Each control surface of an unmanned aircraft turns on four pinned hinges, and the fixed half of the one beside the control rod must also hold the surface in place along its hinge line. From the pin's middle, in mm: the pin is 2 across and 30 long, and the moving half's knuckle fills the middle 10 of it; a 3 mm plywood web stands 2.1 ahead of the pin's axis, with M3 screws through it at ±8, 6 below the axis, and the wing's surface lies 2.5 above the axis. The leaf is bonded to the web as well as screwed. The rod pulls and pushes with up to 140 N. It works in rain from -20 to +55 °C, and four surfaces make 240 a year.

Only 2.1 mm lies between the pin's axis and the web, so the leaf is 1 mm sheet. Stainless 304 stands the rain and can be curled tightly; it is laser-cut flat, curled and tumbled.

The leaf is 30 mm long, as long as the pin. Two knuckles curl 290° round it and leave a gap of 10.2 mm, so the moving knuckle has 0.1 mm of play on each side. That is what locates the surface. The curls' outside radius is 2.03 mm, which keeps them just under the wing's surface.

If this hinge takes the whole pull, the sheet at the root of the curls, 19.8 mm wide in all, 2.3 mm below the pin's axis, sees 140 × 2.3 / 3.3 = 98 MPa, about half its yield. That rests on the bond, which holds the sheet to the web up to there when the rod pushes. On the screws alone the lever would be 6 mm, and the sheet beside their holes, 21.4 mm wide in all, would see 140 × 6 / 3.57 = 235 MPa, more than its yield of about 205. Two 4.29 mm holes take self-clinching M3 nuts, since nobody can hold a loose nut there once the surface is hung. The nuts must be of hardened stainless steel, as softer ones do not clinch in 304. They need holes of 4.25 to 4.33 mm; holes of 4.2 mm, the size of their shanks, would be 0.05 mm too small. At 4 mm from the lower edge the holes are 0.8 mm nearer to it than such nuts ask for. The leaf cannot be longer, since at the thinnest hinge, in the tail, it already ends flush with the underside, and the screws' height is given. So the edge is backed by a stop while the nuts are pressed in, and cannot bulge.

The part in FreeCAD (millimetres):

```python
"""Locating leaf."""

from math import cos, radians, sin

import FreeCAD as App
import Part
from FreeCAD import Vector

HINGE_LEAF = 10
HINGE_T = 1
HINGE_L = 30
HINGE_SCREWS_X = (8, 21)
HINGE_SCREW_Z = -6
KNUCKLE_R = 1.03
KNUCKLE_CURL = 290
KNUCKLE_RELIEF = 2.3
CLINCH_HOLE = 4.29  # 4.25 to 4.33 for a self-clinching M3 nut; a stop backs the lower edge while the nuts are pressed in
KNUCKLE_L = 10
END_PLAY = 0.1


def sind(angle):
    return sin(radians(angle))


def cosd(angle):
    return cos(radians(angle))


class Leaf:
    """Half a hinge: its length, where its knuckles start and end, and the place and diameter of its two holes."""

    def __init__(self, length, knuckles, holes_x, hole_d):
        self.length = length
        self.knuckles = knuckles
        self.holes_x = holes_x
        self.hole_d = hole_d


def held_leaf(play):
    inner = KNUCKLE_L / 2 + play
    return Leaf(HINGE_L, ((-HINGE_L / 2, -inner), (inner, HINGE_L / 2)), HINGE_SCREWS_X[0], CLINCH_HOLE)


LOCATING_LEAF = held_leaf(END_PLAY)


def leaf_plate(leaf):
    plate = Part.makeBox(leaf.length, HINGE_T, HINGE_LEAF - KNUCKLE_RELIEF,
                         Vector(-leaf.length / 2, -HINGE_T, -HINGE_LEAF))
    corners = [e for e in plate.Edges
               if abs(e.CenterOfMass.z + HINGE_LEAF) < 1e-3 and e.BoundBox.YLength > HINGE_T / 2]
    plate = plate.makeFillet(2, corners)
    for x in (leaf.holes_x, -leaf.holes_x):
        plate = plate.cut(Part.makeCylinder(leaf.hole_d / 2, HINGE_T + 2,
                                            Vector(x, -HINGE_T - 1, HINGE_SCREW_Z), Vector(0, 1, 0)))
    return plate


leaf = LOCATING_LEAF

inner, outer = KNUCKLE_R, KNUCKLE_R + HINGE_T
curl = lambda r: [Vector(0, -r * cosd(a), r * sind(a)) for a in (0, KNUCKLE_CURL / 2, KNUCKLE_CURL)]
outside, inside = curl(outer), curl(inner)[::-1]
foot_outer = Vector(0, -outer, -KNUCKLE_RELIEF)
foot_inner = Vector(0, -inner, -KNUCKLE_RELIEF)
knuckle = Part.Face(Part.Wire([
    Part.LineSegment(foot_outer, outside[0]).toShape(),
    Part.Arc(*outside).toShape(),
    Part.LineSegment(outside[-1], inside[0]).toShape(),
    Part.Arc(*inside).toShape(),
    Part.LineSegment(inside[-1], foot_inner).toShape(),
    Part.LineSegment(foot_inner, foot_outer).toShape(),
]))

part = leaf_plate(leaf).translated(Vector(0, -inner, 0))
knuckles = [knuckle.translated(Vector(start, 0, 0)).extrude(Vector(end - start, 0, 0))
            for start, end in leaf.knuckles]

result = part.multiFuse(knuckles).removeSplitter()
Part.show(result)
```
